The friction ring of a motor's holding brake needs a core that takes its torque to the shaft. Datum: axis and the disc's middle plane.
- Shaft hub: 24 external involute teeth, module 1.5, 20°, tip radius 19.5, root radius 16.1, teeth thinned by 0.15 mm. With the brake on, one end of the hub lies 1.85 mm from the middle plane. That end is coned, from radius 15.5 to the full 19.5 at 0.15 mm past the plane.
- The core slides on the hub by up to 0.2 mm each time the brake works, or 0.4 mm when it is worn, and must never stick.
- Friction compound is hot pressed round its rim: radius 27 to 33.3, 5.5 mm thick in all, with at least 1.8 mm over each face of the core.
- Torque: 6.1 N m, both ways, held still.
- Dust but no oil; no coating that could rub off on the teeth.
- 20,000 a year.

A 1.5 mm sheet leaves 2 mm of compound over each face. It is ferritic stainless, 430, which can run bare on the hub. One press stroke cuts spline and rim together, so they share a centre.

The load on the teeth is small: 6.1 N m at 18 mm is 339 N. The carrier's teeth reach in to radius 17.1, so they overlap the hub's by 2.4 mm where those are full. That is so over 0.6 mm of the sheet; over the other 0.9 mm the hub's cone leaves 0.6 to 2.4 mm, 1.5 mm on average. Each tooth thus bears on 0.6 × 2.4 + 0.9 × 1.5 = 2.79 mm², and 24 teeth see about 5 MPa.

The spaces are cut 0.05 mm wider than nominal and 0.3 mm deeper than the hub's tips, so the disc slides freely. With the hub's thinned teeth this makes 0.2 mm of play, which a parking brake can bear.

The rim's radius is 31.3, so 4.3 mm of it lies in the compound with 2 mm outside. Eight half-round notches of 2.5 mm radius let the compound through and key it, so the bond doesn't carry the torque alone.

The model, in CadQuery:

```python
"""Disc carrier. Its faces lie at z = 0 and z = 1.5, so the disc's middle plane is at z = 0.75."""

from math import acos, cos, degrees, hypot, pi, radians, sin, tan
import cadquery as cq

CARRIER_T = 1.5
CARRIER_R = 31.3
CARRIER_NOTCHES, CARRIER_NOTCH = 8, 5  # number and width of the notches that key the friction compound
MODULE = 1.5
TEETH = 24


def polar(r, angle):
    return r * cos(radians(angle)), r * sin(radians(angle))


def involute(root, tip, thinner):
    """A toothed disc of the spline's module, with a tooth on +x."""
    pitch = MODULE * TEETH / 2
    base = pitch * cos(radians(20))

    def half(r):
        slope = acos(base / r)
        return degrees((pi * MODULE / 4 - thinner / 2) / pitch + tan(radians(20)) - radians(20) - tan(slope) + slope)

    middle = (root + tip) / 2
    outline = cq.Workplane("XY").moveTo(*polar(root, -half(root)))
    for k in range(TEETH):
        at = 360 / TEETH * k
        if k > 0:
            outline = outline.lineTo(*polar(root, at - half(root)))
        outline = (
            outline.threePointArc(polar(middle, at - half(middle)), polar(tip, at - half(tip)))
            .lineTo(*polar(tip, at + half(tip)))
            .threePointArc(polar(middle, at + half(middle)), polar(root, at + half(root)))
        )
    return outline.close()


HUB_TIP_R = MODULE * (TEETH / 2 + 1)


def carrier_rim():
    return (
        cq.Workplane("XY")
        .circle(CARRIER_R)
        .extrude(CARRIER_T)
        .cut(
            cq.Workplane("XY")
            .polarArray(CARRIER_R, 180 / CARRIER_NOTCHES, 360, CARRIER_NOTCHES)
            .circle(CARRIER_NOTCH / 2)
            .extrude(CARRIER_T)
        )
        .edges("|Z")
        .filter(lambda e: hypot(e.Center().x, e.Center().y) > CARRIER_R - 0.01 and abs(e.Center().y) > 0.1)
        .fillet(1)
    )


spline = involute(MODULE * (TEETH / 2 - 0.6), HUB_TIP_R + 0.3, -0.05).extrude(CARRIER_T)

result = carrier_rim().cut(spline)
```
